Last link of a welding arm: it joins the sixth drive to the tool flange and houses the hand controls. z runs along the tool axis from the wrist's bend axis.

- Wrist: Ø94, ends at z = 99. A 2.5 mm zero notch in its edge at 180° faces one in this part.
- Drive, fixed: rim Ø85 to z = 107, flange Ø84 to 114, screw heads to 117, body Ø64 to 126. The rim is the seal's running face.
- Drive, turning: face at z = 127, twelve M3 and a 4 mm dowel (at 195°) on Ø40, centring collar Ø32.
- Tool flange: disc Ø79 × 7, outer face at z = 171; six M3 on Ø70.5 at 0, ±35° and opposite; 4 mm dowel at 17.5°.
- At +90°: four M12 buttons, z = 140 and 156, 10 mm either side. At −90°: M12 socket at 141, M4 screw for the tool's earth lead at 156. Each group has a flat panel, 44 × 44.6 mm.
- Inside: a Ø62 board on two M3 posts 54 mm apart; an earth lug.

54 N m peak; IP65; 400 yearly.

Nearly everything here is round about one axis, so I turn it from 6061 bar, bored from both ends, then mill the flats. Anodising protects it, but it also insulates: the web under the earth lug and both M4 threads, the lug's and the tool's, are masked and stay bare.

A 5.5 mm web at z = 127 sits on the drive. At 54 N m its twelve screws share 2.7 kN at 20 mm radius, 225 N each.

Toward the wrist, a Ø86 skirt starts at z = 100, 1 mm from the wrist. Its Ø90 groove squeezes a 3 mm O-ring on the Ø85 rim by 17% and leaves 2 mm of wall outside. Behind the zero notch only 0.75 mm is left, over 0.8 mm of the groove's width; that spot bears nothing but the O-ring.

Toward the tool, a Ø64 chamber takes the board, and a Ø79 seat at z = 164 the flange. Two flats lie 41 mm from the axis, from z = 123 to 168. They are 46 mm wide, enough for the panels, and leave at least 9 mm of wall for the M12 threads. Four M2 threads at each flat's corners hold a panel.

The model, in CadQuery:

```python
"""Tool sleeve."""

import math
import cadquery as cq

J6_SEAM = 99  # the wrist's end, from its bend axis
SEAM_GAP = 1
PITCH = {2: 0.4, 3: 0.5}
CLEAR = {3: 3.4}
DOWEL_D, DOWEL_LENGTH = 4, 10
LEAD_IN = 0.5
MARK_D, MARK_DEPTH, MARK_RUN_OUT = 2.5, 2.5, 3  # the zero notches on both sides of each seam: a pin laid into both sets the axis to zero
EARTH_SCREW = 4
TOOL_EARTH = (55, 205)  # on the sleeve's web: its circle, its angle there
HOUSING_FLANGE = 8
SEAL_GLAND = 2.5
SEAL_WIDTH = 3.6
SEAL_LEVEL = -3.5
SKIRT_GAP = 0.5

# the size 17 reducer
TRACK, FLANGE, M, BODY = 85, 7, 3, 64
OUT_Z, OUT_PCD, OUT_N, OUT_M = 20, 40, 12, 3
COLLAR, HUB = 32, 5.5

SLEEVE_D, SLEEVE_END, SLEEVE_CHAMBER = 94, 171, 64
FLANGE_DISC, FLANGE_THICK, FLANGE_PCD, FLANGE_SPREAD, FLANGE_THREAD = 79, 7, 70.5, 35, 7.5
PANEL_FLAT = 41
PANEL_START = 123
PANEL_END = 168
PANEL_SCREWS = (35, 36)
PANEL_THREAD = 3.8
BUTTON_X, BUTTON_Y, BUTTON_THREAD = (140, 156), 10, 12
SOCKET_X = 141
EARTH_X = 156
TOOL_POSTS = 54


def ring_of(pcd, count, start=0):
    """Points of a bolt circle."""
    angles = [math.radians(start + 360 * k / count) for k in range(count)]
    return [(pcd / 2 * math.cos(a), pcd / 2 * math.sin(a)) for a in angles]


def turned(*steps):
    """A round body about z, through points (diameter, z) of its section."""
    return (
        cq.Workplane("XZ")
        .polyline([(d / 2, z) for d, z in steps])
        .close()
        .revolve(360, (0, 0, 0), (0, 1, 0))
    )


def blind_threads(plane, m, depth, points):
    """Tapped holes down from a plane, with the drill's way three pitches deeper."""
    core, end = m - PITCH[m], -depth - 3 * PITCH[m]
    thread = turned((0, 1), (m, 1), (m, -depth), (core, -depth), (core, end), (0, end - 0.18 * core)).val()
    return cq.Workplane(plane).pushPoints(points).eachpoint(lambda loc: thread.moved(loc), True)


J6_SEAT = J6_SEAM + HOUSING_FLANGE
WEB_FRONT = J6_SEAT + OUT_Z
WEB_BACK = WEB_FRONT + HUB
FLANGE_SEAT = SLEEVE_END - FLANGE_THICK
PANEL = cq.Plane((0, PANEL_FLAT, 0), (0, 0, 1), (0, 1, 0))
SOCKET = cq.Plane((0, -PANEL_FLAT, 0), (0, 0, 1), (0, -1, 0))


def sleeve_outline():
    start = J6_SEAM + SEAM_GAP
    return [(SLEEVE_D - 1, start), (SLEEVE_D, start + 0.5), (SLEEVE_D, SLEEVE_END - 1.5), (SLEEVE_D - 3, SLEEVE_END)]


def sleeve_skirt():
    """From the wrist's side: the skirt, room for the reducer, and the pilot."""
    start = J6_SEAM + SEAM_GAP
    skirt, step = TRACK + 2 * SKIRT_GAP, J6_SEAT + FLANGE + M + 1.5
    return [
        (skirt + 2 * LEAD_IN, start),
        (skirt, start + LEAD_IN),
        (skirt, step),
        (BODY + 4, step),
        (BODY + 4, WEB_FRONT),
        (COLLAR + 2 * LEAD_IN, WEB_FRONT),
        (COLLAR, WEB_FRONT + LEAD_IN),
        (COLLAR, WEB_BACK),
    ]


def sleeve_chamber():
    return [
        (FLANGE_DISC + 2 * LEAD_IN, SLEEVE_END),
        (FLANGE_DISC, SLEEVE_END - LEAD_IN),
        (FLANGE_DISC, FLANGE_SEAT),
        (SLEEVE_CHAMBER, FLANGE_SEAT),
        (SLEEVE_CHAMBER, WEB_BACK),
    ]


def flange_screws():
    return [point for start in (-FLANGE_SPREAD, 0, FLANGE_SPREAD) for point in ring_of(FLANGE_PCD, 2, start)]


def buttons():
    return [(x, side * BUTTON_Y) for x in BUTTON_X for side in (1, -1)]


BUTTON_HOLES, SOCKET_HOLES = {BUTTON_THREAD: buttons()}, {BUTTON_THREAD: [(SOCKET_X, 0)], EARTH_SCREW: [(EARTH_X, 0)]}  # by their thread in the sleeve


def panel_screws():
    middle = (PANEL_START + PANEL_END) / 2
    return [(middle + i * PANEL_SCREWS[0] / 2, j * PANEL_SCREWS[1] / 2) for i in (1, -1) for j in (1, -1)]


def sleeve_dowel():
    return ring_of(OUT_PCD, 1, 180 + 180 / OUT_N)


def flange_dowel():
    return ring_of(FLANGE_PCD, 1, FLANGE_SPREAD / 2)


def make_tool_sleeve():
    sleeve = turned(*sleeve_outline(), *sleeve_chamber(), *sleeve_skirt()[::-1])

    # seal groove
    sleeve = sleeve.cut(
        cq.Workplane("XY", origin=(0, 0, J6_SEAT + SEAL_LEVEL - SEAL_WIDTH / 2))
        .circle(TRACK / 2 + SEAL_GLAND)
        .extrude(SEAL_WIDTH)
    )

    # a zero notch in the seam's face, which runs out through the skin
    sleeve = sleeve.cut(
        cq.Workplane("XY", origin=(-(SLEEVE_D + MARK_RUN_OUT) / 2, 0, J6_SEAM + SEAM_GAP - 1))
        .slot2D(MARK_RUN_OUT + MARK_D, MARK_D)
        .extrude(MARK_DEPTH + 1)
    )

    # holes through the web
    for points, hole in (
        (ring_of(OUT_PCD, OUT_N), CLEAR[OUT_M]),
        (sleeve_dowel(), DOWEL_D),
        (ring_of(TOOL_POSTS, 2), 3),
        (ring_of(TOOL_EARTH[0], 1, TOOL_EARTH[1]), EARTH_SCREW),
    ):
        sleeve = sleeve.cut(
            cq.Workplane("XY", origin=(0, 0, WEB_BACK)).pushPoints(points).circle(hole / 2).extrude(-HUB)
        )

    # the tool flange's screws and dowel
    seat = cq.Plane((0, 0, FLANGE_SEAT), (1, 0, 0), (0, 0, 1))
    sleeve = sleeve.cut(blind_threads(seat, 3, FLANGE_THREAD, flange_screws()))
    sleeve = sleeve.cut(
        cq.Workplane(seat).pushPoints(flange_dowel()).circle(DOWEL_D / 2).extrude(-DOWEL_LENGTH / 2)
    )

    # the flats for the panel and the socket, with their holes
    for plane, holes in ((PANEL, BUTTON_HOLES), (SOCKET, SOCKET_HOLES)):
        sleeve = sleeve.cut(
            cq.Workplane(plane)
            .center((PANEL_START + PANEL_END) / 2, 0)
            .rect(PANEL_END - PANEL_START, SLEEVE_D)
            .extrude(10)
        )
        for m, points in holes.items():
            sleeve = sleeve.cut(cq.Workplane(plane).pushPoints(points).circle(m / 2).extrude(-16))
        sleeve = sleeve.cut(blind_threads(plane, 2, PANEL_THREAD, panel_screws()))
    return sleeve


result = make_tool_sleeve()
```
